- Inner side wall of a grape conveyor's head, where the belt turns over and throws the crop rearward.
- Datum: head shaft axis, shaft 30 mm. Positions are (rearward, up) in mm.
- Below, it continues a column wall 340 mm deep that leans 12°; the seam runs from (−252, −370) to (95, −370).
- A 1.9 mm lid closes over it, its outside through (−146, 130), (−46, 430) and (231, 430), then 60 mm down toward (489, 50). Behind it a 3.04 mm back sheet, welded to this wall, runs on to (489, 50) with its outside in the same line.
- Screwed on: the shaft's bearing pad (six M8, along the column below the shaft); drive beam, M10 at (264, −10) and (374, −10); head tie, M8 at (−54, 128) and (−24, 128); front panel, M6 at (−133, 43) and (−184, −193); casing tie, M10 at (−60, −280); chain liner, M6 at (−143, −161).
- Chain pull up to 1.5 kN.
- Juice, daily washing; 300 a year.

Grape juice and daily washing call for 304. The wall is a flat laser-cut blank of 3.04 mm sheet, welded to the column wall at the seam.

The sheet doesn't hold the bearing by itself: a pad spreads the load over six screws. With 1.5 kN shared, each 8 mm screw presses on its hole with about 10 MPa. Round the shaft the plate only needs a 40 mm clearance hole.

The upper edge follows the lid, in front and on top set 2.4 mm inside its outer face. The lid's 1.9 mm sheet so closes over the edge with 0.5 mm to spare. Down the lid's rear slope the edge is set 5.4 to 6.3 mm inside, which leaves 3.5 to 4.4 mm. Behind the lid it steps out, flush with the back sheet. To the rear the plate runs far past the shaft, to enclose the thrown crop and to reach the drive beam's bolts. Screw holes have clearance of 0.6 to 1 mm and are cut with the outline, so all the screwed neighbours are located from one set-up.

CAD program (OpenSCAD, mm):

```openscad
// Inner head plate. x: rearward, y: up; the origin is on the ground under the machine's axle,
// and the head shaft's axis at (-788.8, 2800).

$fn = 96;

T2 = 1.9;
T3 = 3.04;
CLEAR_6 = 6.6;
CLEAR_8 = 9;
CLEAR_10 = 11;
UNIT_HOLE = 40;
CASE_DEPTH = 340;
LEAN = 12;
LID_FOOT = [-935, 2930];
LID_BROW = [-835, 3230];
LID_CROWN = [-558, 3230];
HEAD_TAIL = [-300, 2850];
CASE_SEAM = 2430;

// The point that lies ahead of start at an angle, and aside of that line to the left.
function toward(start, angle, ahead, aside = 0) =
    start + ahead * [cos(angle), sin(angle)] + aside * [-sin(angle), cos(angle)];

function bearing_of(p, q) = atan2(q[1] - p[1], q[0] - p[0]);

// The point at height z that lies so far behind the column's front face.
function column(z, back = 0) =
    [LID_FOOT[0] - (LID_FOOT[1] - z) * tan(LEAN) + back / cos(LEAN), z];

HEAD = column(2800, CASE_DEPTH / 2);
CHAIN_OUT = 88.9;
COLUMN_TIE = column(2520, CASE_DEPTH / 2);
LINER_SCREW = 175;
LINER_START = toward(HEAD, 270 - LEAN, 12);
COLUMN_LINER_SCREW = toward(LINER_START, 270 - LEAN, LINER_SCREW, -CHAIN_OUT - 18);
PAD_SCREWS = [for (along = [-225, -160, -95], aside = [-38, 38]) [along, aside]];
HEAD_PAD_SCREWS = [for (at = PAD_SCREWS) toward(HEAD, 90 - LEAN, at[0], at[1])];
BACK_SLOPE = bearing_of(LID_CROWN, HEAD_TAIL);
DRIVE_BAR = [-470, 2790];
DRIVE_BAR_BOLTS = [for (y = [-55, 55]) DRIVE_BAR + [y, 0]];
HEAD_TIE = [-885, 2928];
HEAD_TIE_BOLTS = [for (y = [42, 72]) toward(HEAD_TIE, 0, y)];
LID_ANGLE = bearing_of(LID_FOOT, LID_BROW);
PANEL_TOP = [-975, 2900];
PANEL_LEAN = 7.5;
PANEL_HOLES = [[50, 60], [290, 40]];
PANEL_SCREWS = [for (h = PANEL_HOLES) toward(PANEL_TOP, 90 - PANEL_LEAN, -h[0], -h[1])];

// The arc that rounds corner p of a clockwise outline, from the side of before to that of after.
function rounded(before, p, after, r, steps = 24) =
    let (
        a = bearing_of(before, p),
        b = bearing_of(p, after),
        centre = toward(p, a, -r * tan((a - b) / 2), -r)
    )
    [for (k = [0:steps]) toward(centre, a + (b - a) * k / steps, 0, r)];

module holes(d, spots) {
    for (at = spots)
        translate(at) circle(d = d);
}

// Its upper edge is set back, so that the lid closes over it without touching.
module head_outline() {
    gap = T2 + 0.5;
    foot = toward(LID_FOOT, LID_ANGLE, -6, -gap);
    brow = LID_BROW + [1.8, -gap];
    crown = LID_CROWN + [-6, -gap];
    back = toward(LID_CROWN, BACK_SLOPE, 66, -gap - 3);
    polygon(concat(
        [column(CASE_SEAM), column(LID_FOOT[1] - 8), foot],
        rounded(foot, brow, crown, 6),
        rounded(brow, crown, back, 10),
        [
            back,
            toward(LID_CROWN, BACK_SLOPE, 66),
            HEAD_TAIL,
            [-330, 2740],
            column(2490, CASE_DEPTH),
            column(CASE_SEAM, CASE_DEPTH)
        ]
    ));
}

linear_extrude(height = T3)
    difference() {
        head_outline();
        holes(CLEAR_10, [COLUMN_TIE]);
        holes(CLEAR_6, [COLUMN_LINER_SCREW]);
        holes(CLEAR_10, DRIVE_BAR_BOLTS);
        holes(CLEAR_8, concat(HEAD_PAD_SCREWS, HEAD_TIE_BOLTS));
        holes(CLEAR_6, PANEL_SCREWS);
        holes(UNIT_HOLE, [HEAD]);
    }
```
